- Cover for a small battery box that pupils open before every charge, without tools.
- Datum: the middle of the box's rim, z up, mm. The rim is 91 × 43 outside with R2.5 corners and 1.5 walls.
- The cells and the ribbon over them stand up to 5.3 above the rim.
- At each end of the box, at y = 0, a ledge 5 wide has its inner face at x = ±42.7 and its underside at z = -4.5. The way down to it is 7.4 wide.
- The lid must hold when the car is turned over (two cells, 90 g) and come off with a firm pull.
- It should not matter which way round it goes on.
- 5,000 a year.

A lid opened that often should have no loose parts, so it has two hooks moulded on, one at each end. Everything is alike about the middle, so either way round is right.

The hooks hang from the roof instead of the rim. That makes each one nearly 10 mm long to its barb, and its 0.6 mm bite strains the root by about 1.3%, which ABS takes again and again. They taper from 1.4 to 1.1 mm thick. The barb's shoulder is at 45 degrees, so a pull bends the hook inward by itself: I estimate 7 to 8 N each, to be tested, against less than 1 N from the cells.

That shoulder faces up, so two blades through the roof form it and leave a small slot over each hook.

Height is 7 mm with a 1.5 mm wall, so the roof clears the contents by 0.2 mm. Four tongues reach 2 mm into the box near its corners, 0.3 mm from its side walls, and keep the rims in line.

The part in CadQuery (millimetres):

```python
"""Battery lid. It is alike at both ends and touches nothing but the box, so it goes on either way round."""

import math
import cadquery as cq

BOX_L = 91
BOX_W = 43
BOX_H = 15.5
LID_H = 7
BOX_WALL = 1.5
BOX_CORNER = 2.5
DRAFT = 1
INSIDE_R = BOX_WALL / 2
FIN_DRAFT = 0.6
SHUT_OFF = 3
TONGUE_X = 42.9
LEDGE_X = 42.7
LEDGE_Z = 11
SNAP_W, SNAP_T, SNAP_PLAY, SNAP_BITE, SNAP_LEAD_IN = 4.2, (1.4, 1.1), 0.15, 0.6, 1.6  # each hook of the lid lets go at about 8 N


def rounded(width, length, radius):
    return cq.Sketch().rect(width, length).vertices().fillet(radius)


def lean(height, angle=DRAFT):
    return height * math.tan(math.radians(angle))


def fin(x, y, z, draft=FIN_DRAFT):
    """A drafted rib over two spans, standing on z[0]; the spans hold at its free end z[1]."""
    (x0, x1), (y0, y1) = sorted(x), sorted(y)
    grow = lean(abs(z[1] - z[0]), draft)
    return (
        cq.Workplane("XY", origin=((x0 + x1) / 2, (y0 + y1) / 2, z[0]))
        .rect(x1 - x0 + 2 * grow, y1 - y0 + 2 * grow)
        .workplane(offset=z[1] - z[0])
        .rect(x1 - x0, y1 - y0)
        .loft(ruled=True)
    )


def tub(depth, up):
    """The shell of box or lid: its rim on z = 0, its floor at -up * depth."""
    floor = "<Z" if up > 0 else ">Z"
    shell = (
        cq.Workplane("XY")
        .placeSketch(rounded(BOX_L, BOX_W, BOX_CORNER))
        .extrude(-up * depth, taper=DRAFT)
        .faces(floor).edges().fillet(1.8)
    )
    cavity = (
        cq.Workplane("XY")
        .placeSketch(rounded(BOX_L - 2 * BOX_WALL, BOX_W - 2 * BOX_WALL, BOX_CORNER - BOX_WALL + 0.2))
        .extrude(-up * (depth - BOX_WALL), taper=DRAFT)
        .faces(floor).edges().fillet(INSIDE_R)
    )
    return shell.cut(cavity)


def wedge(profile, width, z):
    """An (x, z) profile across the middle of the box. It has its width at z[1], and widens toward z[0] by the shut-off draft."""
    root = width / 2 + lean(abs(z[1] - z[0]), SHUT_OFF)
    sides = (
        cq.Workplane("YZ")
        .polyline([(-root, z[0]), (root, z[0]), (width / 2, z[1]), (-width / 2, z[1])])
        .close()
        .extrude(BOX_L, both=True)
    )
    return cq.Workplane("XZ").polyline(profile).close().extrude(BOX_W, both=True).intersect(sides)


def both_ends(solid):
    return solid.union(solid.rotate((0, 0, 0), (0, 0, 1), 180))


SNAP_ROOT, SNAP_NECK = (LEDGE_X - SNAP_PLAY - 0.15, LID_H), (LEDGE_X - SNAP_PLAY, LEDGE_Z - BOX_H + SNAP_PLAY)
SNAP_BARB = (LEDGE_X + SNAP_BITE, LEDGE_Z - BOX_H - SNAP_BITE)
SNAP_SPAN = (LID_H, SNAP_BARB[1] - 0.2 - SNAP_LEAD_IN)


def roof_openings():
    """Down through the roof of the lid to each hook's barb.."""
    rim = (SNAP_BARB[0] + lean(-SNAP_BARB[1], SHUT_OFF), 0)
    slot = wedge([SNAP_ROOT, SNAP_NECK, SNAP_BARB, rim, (rim[0] + lean(LID_H), LID_H)], SNAP_W, SNAP_SPAN)
    return both_ends(slot)


side, end, roof, tip = BOX_W / 2 - BOX_WALL, BOX_L / 2 - BOX_WALL, LID_H - BOX_WALL, SNAP_SPAN[1]
back = SNAP_NECK[0] - SNAP_T[1]
hook = wedge([(SNAP_ROOT[0] - SNAP_T[0], roof), (back, SNAP_NECK[1]), (back + 0.05, tip), (SNAP_NECK[0] - 0.15, tip), (SNAP_BARB[0], tip + SNAP_LEAD_IN),
              (SNAP_BARB[0], 0), (end + 0.3, 0), (end + 0.3, roof)], SNAP_W, SNAP_SPAN)

# two snap hooks and four locating tongues
lid = tub(LID_H, -1).union(both_ends(hook)).cut(roof_openings())
for s in (1, -1):
    for t in (1, -1):
        lid = lid.union(fin((s * (TONGUE_X - 0.5), s * (TONGUE_X + 0.5)), (t * (side - 1.8), t * (side - 0.3)), (roof, -2)))
        lid = lid.union(fin((s * (TONGUE_X - 0.4), s * (end + 0.2)), (t * (side - 1.7), t * (side + 0.2)), (roof, 0)))

result = lid
```
